A gas stick for wafer process tools carries nitrogen or argon through a row of blocks, with a component on top of each. Design the block that recurs along the row. Positions are from the centre of its underside.

- Component: 28.6 mm square, seated 12.7 mm up. Four M4 screws on a 21.8 mm square reach 5 mm down. Its 4.6 mm ports are at the centre and 7.75 mm to the right.
- Brackets: M4 screws from below, on the same square.
- Next blocks: they meet this one 14.5 mm to left and right. Gas crosses 7 mm up, entering left and leaving right, only by way of the component.
- Two M3 tie rods pass lengthwise, 6.3 mm to front and rear, 6.35 mm up, at 1.7 kN each.
- Every gas joint: metal C-seal, 7.2 mm across, 1.6 mm high, squeezed 0.4 mm. The facing recess is 7.4 × 0.6 mm.
- Vacuum to 10.3 bar gauge, no rubber or grease.
- 5,000 a year, without casting tools.

The block has to send gas up into a component and take it back, while screws and tie rods pass close by.

I mill it from 316L bar and electropolish it. Wrought bar needs no casting tool, and its faces can be cut flat for the seals.

All passages are straight. A 4.5 mm hole from the left end meets the centre port, and another from the right end meets the side port. Between the two upright ports stands 3.15 mm of steel, so gas can't bypass the component.

Each port has a recess 7.4 mm wide and 0.6 mm deep. With the facing 0.6 mm, a 1.6 mm seal is squeezed 0.4 mm once the faces touch, however hard the fitter tightens.

The tie rods get 3.2 mm clearance holes. These keep about 1 mm of metal to the end recesses and 1 mm to the M4 threads, so there is little room to move them either way.

The M4 holes are tapped right through. The component's screws use the top 5 mm, which leaves 7.7 mm for the brackets.

The model, in build123d:

```python
"""Base block."""

from collections import namedtuple
from math import radians, tan
from build123d import *

Drilled = namedtuple("Drilled", "at way d depth kind", defaults=["drill"])  # drill, flat, land (milled) or tap
DOWN = (0, 0, -1)
LEFT = (-1, 0, 0)
RIGHT = (1, 0, 0)
ON_FLOOR = (Align.CENTER, Align.CENTER, Align.MIN)
COARSE = {2: 0.4, 3: 0.5, 4: 0.7}
DRILL_POINT, TAP_RUNOUT = 140, 3  # degrees; pitches drilled beyond a thread
EDGE = 0.3
PITCH = 29
WIDTH = 28.6
BOLT_SQUARE = 21.8
M3_HOLE = 3.2
PORT_STEP, PORT_D, RUN_D, TUBE_D = 7.75, 4.6, 4.5, 6.35
LAND_D = 7.4
LAND_DEPTH = 0.6
SIDES = (-BOLT_SQUARE / 2, BOLT_SQUARE / 2)  # each bolt hole holds an M4 socket screw
CORNERS = [(x, y) for x in SIDES for y in SIDES]
BLOCK_H = 12.7
RUN_Z = 7
TIE_Y = 6.3
TIE_Z = BLOCK_H / 2


def port(at, way, depth, d=PORT_D, land=LAND_D):
    """A gas passage with the counterbore of its C-seal."""
    return [Drilled(at, way, d, depth), Drilled(at, way, land, LAND_DEPTH, "land")]


def top_ports(*xs):
    return [h for x in xs for h in port((x, 0, BLOCK_H), DOWN, BLOCK_H - RUN_Z + PORT_D / 2)]


def ties(x, way, *size):
    return [Drilled((x, y, TIE_Z), way, *size) for y in (-TIE_Y, TIE_Y)]


BLOCK_TAPS = [Drilled((x, y, BLOCK_H), DOWN, 4, BLOCK_H, "tap") for x, y in CORNERS]
BLOCK_OUT = BLOCK_TAPS + top_ports(PORT_STEP) + port((PITCH / 2, 0, RUN_Z), LEFT, PITCH / 2 - PORT_STEP, RUN_D)
BLOCK_TIES = ties(-PITCH / 2, RIGHT, M3_HOLE, PITCH)
BASE_BLOCK_HOLES = BLOCK_OUT + BLOCK_TIES + top_ports(0) + port((-PITCH / 2, 0, RUN_Z), RIGHT, PITCH / 2, RUN_D)


def steps(*rows, start=0, mode=Mode.ADD):
    """Diameters along z, each given with the height at which it ends."""
    for d, end in rows:
        with Locations((0, 0, start)):
            Cylinder(d / 2, end - start, align=ON_FLOOR, mode=mode)
        start = end


def slab(x, y, z, mode=Mode.ADD):
    """A box between two values on each axis."""
    with Locations((min(x), min(y), min(z))):
        Box(*(max(v) - min(v) for v in (x, y, z)), align=Align.MIN, mode=mode)


def both(size):
    return -size / 2, size / 2


def drill(holes):
    for at, way, d, depth, kind in holes:
        outline = [(0, 0), (d / 2, 0), (d / 2, depth)]
        if kind == "tap":
            d, depth = d - COARSE[d], depth + TAP_RUNOUT * COARSE[d]
            outline += [(d / 2, outline[-1][1]), (d / 2, depth)]
        point = d / 2 / tan(radians(DRILL_POINT / 2)) if kind in ("drill", "tap") else 0
        across = Plane(at, z_dir=way).x_dir
        with BuildSketch(Plane(at, across, across.cross(Vector(way)))) as half:
            Polygon(*outline, (0, depth + point), align=None)
        revolve(half.sketch, Axis(at, way), mode=Mode.SUBTRACT)


x = both(PITCH)
holes = BASE_BLOCK_HOLES
stub = 0

with BuildPart() as p:
    slab(x, both(WIDTH), (0, BLOCK_H))
    chamfer(p.edges().filter_by(Axis.Z), EDGE)
    if stub:
        with Locations(Plane((x[0], 0, RUN_Z), z_dir=LEFT)):
            steps((TUBE_D, stub))
    drill(holes)

result = p.part
```
